Background: a stop-motion robot nods its head on a straw through its ears. This part is the front of the head, and also the brake that keeps the nod where the animator leaves it.

- Datum: the ear straw's axis, along y; 7.2 mm diameter, 43 mm long. x points down to the neck, z forward.
- A strap round the back of the head passes outside this part, 29.2 mm wide inside.
- A yoke 17 mm wide sits on the ear straw between the two sides.
- The neck straw, 7.2 mm in diameter, stands at z = 7.3 with its top at x = -12.
- Two eyes, discs 6.35 mm across and 2 mm thick, 20 mm apart and 9 mm above the datum, must stay in without adhesive.
- The top of the head is closed.
- The head weighs 2 g, centred about 10 mm from the straw.
- White; 50 a year.

One blank of 2 mm white EVA foam gives forehead, cheeks and scalp, curled over a warm form into a U. It is 29 mm wide, so it passes inside the strap. The outer corners have an 11 mm radius, which makes a rounded face.

The ear holes are 6.35 mm, tight on the straw. The head needs only 0.002 × 9.81 × 10 = 0.2 mN m, far below what two squeezed holes should hold.

The crown stands 28 mm in front of the ear straw, and the cheeks run 9 mm behind it, so the holes have foam all round. A 21 mm wide tab folds back from the brow and closes the top, about 10 mm above the neck straw. Its root is only as wide as the flat of the forehead, so that it can fold beside the curved cheeks.

The eye holes are 5.6 mm and squeeze the discs. They lie in the curve, so each eye looks about 37 degrees outwards. A 7 mm slit runs up from the chin.

The model, in CadQuery:

```python
"""Face."""

from math import cos, radians, sqrt, tan
import cadquery as cq

FOAM = 2  # closed-cell EVA craft foam
PIN_HOLE = 6.35
SLIT = 1.5  # knife slits are opened to this width
FOLD_R = 2  # inside radius of a tab's fold
TAB_OUT = FOLD_R + FOAM  # from a tab's root to its outer face
RELIEF_R = 0.6
FACE_WIDE, FACE_R, FACE_CROWN = 29, 11, 28  # crown from the ear pin
BROW, CHIN, JAW = -20, 10, 9  # the last lies behind the ear pin
EYE_AT, EYE_HOLE, NOSE_LONG = (-9, 10), 5.6, 7  # the eye is a punched disc, squeezed in a smaller hole


def k_factor(radius):
    return 0.38 if radius <= FOAM else 0.43 if radius <= 3 * FOAM else 0.5


def allowance(angle, radius):
    return radians(angle) * (radius + k_factor(radius) * FOAM)


def curled(zone, radius, holes=()):
    """The part of a blank that lies in a square bend along x, with the bend's axis on the x axis; its cut edges stay square to the sheet."""
    outer, neutral = radius + FOAM, allowance(90, radius) / radians(90)

    def seen_from_axis(wire, height):
        def spot(p):
            return cq.Vector(p.x, height * tan(p.y / neutral - radians(45)), height)

        def edge(e):
            way = e.tangentAt(0)
            if e.geomType() == "LINE" and min(abs(way.x), abs(way.y)) < 1e-6:
                return cq.Edge.makeLine(spot(e.startPoint()), spot(e.endPoint()))
            closed = e.IsClosed()
            return cq.Edge.makeSpline([spot(e.positionAt(k / 16)) for k in range(16 + (not closed))], periodic=closed)

        return cq.Wire.assembleEdges([edge(e) for e in wire.Edges()])

    def wedge(wire):
        heights = (radius * cos(radians(45)) / 2, outer + 1)
        return cq.Workplane(obj=cq.Solid.makeLoft([seen_from_axis(wire, h) for h in heights], True))

    tube = cq.Workplane("YZ").circle(outer).circle(radius).extrude(30, both=True)
    solid = tube.intersect(wedge(zone))
    for hole in holes:
        solid = solid.cut(wedge(hole))
    return solid.rotate((0, 0, 0), (1, 0, 0), -45)


land = FACE_WIDE / 2 - FACE_R  # half the flat of the crown
bend = allowance(90, FACE_R - FOAM)
neck = land - 0.1
relief = BROW + SLIT / 2
scalp = FACE_WIDE - 2 * FOAM - 4  # the tab that closes the top of the head

# The round relief beside the tab's root runs from the crown into the wall's bend
relief_y = neck + RELIEF_R
relief_x = relief - RELIEF_R + sqrt(RELIEF_R**2 - (relief_y - land) ** 2)

# The +y half of the crown
crown = (
    cq.Workplane(origin=(0, 0, FACE_CROWN - FOAM))
    .moveTo(BROW, 0)
    .lineTo(BROW, neck)
    .lineTo(relief - RELIEF_R, neck)
    .tangentArcPoint((relief_x, land), relative=False)
    .lineTo(CHIN, land)
    .lineTo(CHIN, 0)
    .close()
    .extrude(FOAM)
)

# The bend from the crown to the wall, with the eye
wall_zone = (
    cq.Workplane()
    .moveTo(relief, bend)
    .lineTo(relief, relief_y - land)
    .tangentArcPoint((relief_x, 0), relative=False)
    .lineTo(CHIN, 0)
    .lineTo(CHIN, bend)
    .close()
    .val()
)
eye = cq.Wire.makeCircle(EYE_HOLE / 2, cq.Vector(EYE_AT[0], EYE_AT[1] - land, 0), cq.Vector(0, 0, 1))
wall_bend = curled(wall_zone, FACE_R - FOAM, [eye]).translate((0, land, FACE_CROWN - FACE_R))

# The wall, with its ear cut clear of the crown's bend
wall_top = FACE_CROWN - FACE_R
ear_top = wall_top - 0.2
ear_low = wall_top + land + bend - 28
back = BROW - TAB_OUT
wall = (
    cq.Workplane("XZ", origin=(0, FACE_WIDE / 2, 0))
    .polyline([(relief, wall_top), (relief, ear_top), (back, ear_top), (back, ear_low), (-8, -JAW), (CHIN, -JAW), (CHIN, wall_top)])
    .close()
    .moveTo(0, 0)
    .circle(PIN_HOLE / 2)
    .extrude(FOAM)
)
middle = (FACE_WIDE - FOAM) / 2
wall = wall.edges("|Y and <Z").fillet(6)
wall = wall.edges(cq.selectors.NearestToPointSelector((back, middle, ear_low))).fillet(8)
wall = wall.edges(cq.selectors.NearestToPointSelector((back, middle, ear_top))).fillet(1)

# The +y half of the tab and its fold
fold = allowance(90, FOLD_R)
tab_zone = cq.Wire.makePolygon(
    [
        cq.Vector(x, y, 0)
        for x, y in [(0, 0), (neck, 0), (neck, SLIT / 2), (scalp / 2, 3), (scalp / 2, fold), (0, fold)]
    ],
    close=True,
)
tab_fold = curled(tab_zone, FOLD_R).rotate((0, 0, 0), (0, 0, 1), 90).translate((BROW, 0, FACE_CROWN - TAB_OUT))
tab = (
    cq.Workplane()
    .box(FOAM, scalp / 2, FACE_CROWN - TAB_OUT, centered=False)
    .translate((back, 0, 0))
    .edges("|X and >Y and <Z")
    .fillet(1)
)

half = crown.union(wall_bend).union(wall).union(tab_fold).union(tab)
nose = cq.Workplane(origin=(CHIN, 0, 0)).slot2D(2 * NOSE_LONG, SLIT).extrude(FACE_CROWN + 1)

result = half.union(half.mirror("XZ")).cut(nose)
```
